This nut clamps a radiator valve's tailpiece to its body, and is undone whenever the radiator comes off. Take the body's outlet face as datum. The body has a G3/4 male thread running back 7.3 mm from it, and a hand cap's edge stands 9 mm back. On the other side the tailpiece has a 24.3 mm shoulder, 3.5 mm thick, then a 21.5 mm shank. The nut is put on from the tailpiece's far end, over a 22.5 mm bead. A 27 mm collar is then fixed 14.7 mm from the datum, and the nut must slip clear of the body's thread before it reaches that collar. Tightening to 40 N·m pulls with 8.9 kN. The nut is in view, beside brass at up to 110 °C. Yearly need: 100,000.

The nut has to pass a 22.5 mm bead yet pull on a 24.3 mm shoulder, so its hole is 22.7 mm. That leaves 59 mm² of bearing, at 8,900 / 59 = 151 MPa, about where forged CW617N yields, so the torque is to be tested. The flange is 3 mm thick.

Length is set by removal: 14 mm leaves 0.7 mm between the nut and the collar when it comes off the thread. Tightened, it ends 7.5 mm behind the datum, clear of the cap.

It is forged as a cup, then bored, threaded, polished and chromed. The flats are 30 mm apart at the open end and carry 1 degree of draft; polishing rounds the edges. The thread stops 3 mm above the flange, and the bore there stays at the 24.5 mm core size, which keeps the wall thick where the flange joins it. Over the thread, the wall at the flats is only about 1.6 mm.

CAD program (CadQuery, mm):

```python
"""Union nut. z = 0 is the flange's outer face and z runs toward the body, whose outlet face is at z = 6.5 when tightened."""

import math

import cadquery as cq

G34 = 26.441
G_RELIEF = 3
EDGE = 0.3
NUT_AF = 30
NUT_CORNER = 4
NUT_LENGTH = 14
NUT_FACE_D, NUT_CROWN_D, NUT_CROWN, NUT_CROWN_RADIUS, NUT_BLEND = 27.8, 34, 1.7, 6, 1  # the blend comes from polishing
NUT_DRAFT = 1  # on the forged flats
NUT_FLANGE, NUT_HOLE, NUT_CORE = 3, 22.7, 24.5  # the hole passes the tail's bead; the core is the tap drill size of G3/4


def hexagon(z):
    """The rounded outline of the drafted flats at height z, full size at the top."""
    inset = (NUT_LENGTH - z) * math.tan(math.radians(NUT_DRAFT))
    corner_centres = (NUT_AF - 2 * NUT_CORNER) / math.cos(math.radians(30))
    return (
        cq.Workplane("XY", origin=(0, 0, z))
        .polygon(6, corner_centres)
        .offset2D(NUT_CORNER - inset)
        .val()
    )


nut_outside = (
    cq.Workplane("XZ")
    .moveTo(0, NUT_LENGTH)
    .lineTo(NUT_FACE_D / 2, NUT_LENGTH)
    .radiusArc((NUT_CROWN_D / 2, NUT_LENGTH - NUT_CROWN), NUT_CROWN_RADIUS)
    .lineTo(NUT_CROWN_D / 2, NUT_CROWN)
    .radiusArc((NUT_FACE_D / 2, 0), NUT_CROWN_RADIUS)
    .lineTo(0, 0)
    .close()
    .revolve(360, (0, 0), (0, 1))
)

NUT_THREAD_END = NUT_FLANGE + G_RELIEF  # the thread runs out, so the wall stays thick at the flange
nut_bore = (
    cq.Workplane("XZ")
    .polyline([
        (0, NUT_LENGTH),
        (G34 / 2 + EDGE, NUT_LENGTH),
        (G34 / 2, NUT_LENGTH - EDGE),
        (G34 / 2, NUT_THREAD_END),
        (NUT_CORE / 2, NUT_THREAD_END),
        (NUT_CORE / 2, NUT_FLANGE),
        (NUT_HOLE / 2, NUT_FLANGE),
        (NUT_HOLE / 2, 0),
        (0, 0),
    ])
    .close()
    .revolve(360, (0, 0), (0, 1))
)

nut = (
    cq.Workplane(obj=cq.Solid.makeLoft([hexagon(NUT_LENGTH), hexagon(0)]))
    .intersect(nut_outside)
    .faces("%TORUS")
    .edges("%BSPLINE")
    .fillet(NUT_BLEND)
    .cut(nut_bore)
)

result = nut
```
